A crossed-roller bearing, 80 × 120 × 16 mm, carries the rolling forearm of a handling arm, and this part holds its outer ring in the elbow casting. Take the bearing's rear face as datum. The ring stands 0.2 mm proud of the casting's face, which runs from 120 mm out to a 140 mm bore and has depth for threads. The bearing's inner ring turns and is 99.5 mm across.

Behind the datum a gear 132 mm across turns, its nearest face 12 mm away; its 92 mm hub passes through to the bearing. The joint may see a tilting moment of up to 610 N m. Everything runs in oil, and 1,500 are needed a year.

Only the outer ring may be touched, so this is a flat ring of 108 mm bore and 139 mm outside. It overlaps the bearing's outer ring by 6 mm and clears the inner one by more than 4. The 0.2 mm gap to the casting makes sure that it clamps the bearing.

Eight M4 screws sit on a 129 mm circle. The moment puts 4 × 610 / (8 × 0.129) = 2.4 kN on the worst one, before any prying at the ring's rim. Against a preload of about 4 kN, that needs a test at peak torque. The ring is 5 mm S235, and the screw heads end 9 mm behind the datum, 3 mm short of the gear.

The part has no seats or threads, so it is laser-cut from sheet and then only deburred: a burr at the bore would hold it off the bearing, and loose dross would get into the oil.

CAD program (build123d, mm):

```python
"""J4 retainer. The bearing's rear face, the datum, lies at z = 150; z runs from the gear toward the bearing."""

from collections import namedtuple
from math import cos, radians, sin
from build123d import *

def polar(d, *angles):
    return [(d / 2 * cos(radians(a)), d / 2 * sin(radians(a))) for a in angles]


def circle_of(d, count, start=0):
    return polar(d, *(start + 360 * k / count for k in range(count)))


Bolts = namedtuple("Bolts", "size length grip spots z way", defaults=(0, 1))
Ring = namedtuple("Ring", "bore outer width")
Thread = namedtuple("Thread", "pitch head socket clearance counterbore")
METRIC = {3: Thread(0.5, 5.5, 2.5, 3.4, 6.2), 4: Thread(0.7, 7, 3, 4.5, 7.6), 5: Thread(0.8, 8.5, 4, 5.5, 9.5), 6: Thread(1, 10, 5, 6.6, 11),
          8: Thread(1.25, 13, 6, 9, 14), 10: Thread(1.5, 16, 8, 11, 17.5), 12: Thread(1.75, 18, 10, 13.5, 20), 16: Thread(2, 24, 14, 18, 26)}
LEAD_IN = 0.5
UP = Location()
RIGHT = Location(Plane.XZ)
J4_CAVITY = 140
J4_BEARING_Z = 150
J4_RETAINER = Bolts(4, 14, 5, circle_of(129, 8), J4_BEARING_Z, -1)


def outline(frame, points, z=0):
    """A sketch through corners (x, y) or (x, y, radius)."""
    with BuildSketch(Plane(frame).offset(z)) as sketch:
        turn = sum(a[0] * b[1] - a[1] * b[0] for a, b in zip(points, points[1:] + points[:1]))
        Polygon(*[p[:2] for p in (points if turn > 0 else points[::-1])], align=None)
        for x, y, radius in (p for p in points if len(p) == 3):
            fillet(sketch.vertices().sort_by_distance((x, y, 0))[0], radius)
    return sketch.sketch


def broken(profile, size=LEAD_IN):
    """A profile of (diameter, z) as (radius, z), with its square outside corners chamfered; a third number is that corner's own chamfer."""
    points = [Vector(p[0] / 2, p[1]) for p in profile]
    turn = sum(a.cross(b).Z for a, b in zip(points, points[1:] + points[:1]))
    result = []
    for k, here in enumerate(points):
        back, on = points[k - 1] - here, points[(k + 1) % len(points)] - here
        square = abs(back.dot(on)) < 1e-6 and on.cross(back).Z * turn > 0 and here.X > 0 and min(back.length, on.length) > 2.5 * size
        cut = profile[k][2] if len(profile[k]) == 3 else size * square
        result += [here + back.normalized() * cut, here + on.normalized() * cut] if cut else [here]
    return [(p.X, p.Y) for p in result]


def turned(profile, frame=UP, edge=LEAD_IN, mode=Mode.ADD):
    revolve(outline(frame * RIGHT, broken(profile, edge)), Axis(frame), mode=mode)


def annulus(ring, z=0):
    return [(ring.bore, z), (ring.outer, z), (ring.outer, z + ring.width), (ring.bore, z + ring.width)]


def rod(frame, d, z0, z1, spots=((0, 0),), mode=Mode.ADD):
    with Locations([frame * Pos(x, y, (z0 + z1) / 2) for x, y in spots]):
        Cylinder(d / 2, abs(z1 - z0), mode=mode)


def hole(frame, d, z0, z1, spots=((0, 0),)):
    rod(frame, d, z0, z1, spots, Mode.SUBTRACT)


def cleared(bolts, frame=UP, sunk=0):
    thread, head = METRIC[bolts.size], bolts.z + bolts.way * bolts.grip
    hole(frame, thread.clearance, bolts.z, head, bolts.spots)
    if sunk:
        hole(frame, thread.counterbore, head, head + bolts.way * sunk, bolts.spots)


with BuildPart() as retainer:
    turned(annulus(Ring(108, J4_CAVITY - 1, J4_RETAINER.grip), J4_BEARING_Z - J4_RETAINER.grip), edge=0)
    cleared(J4_RETAINER)

result = retainer.part
```
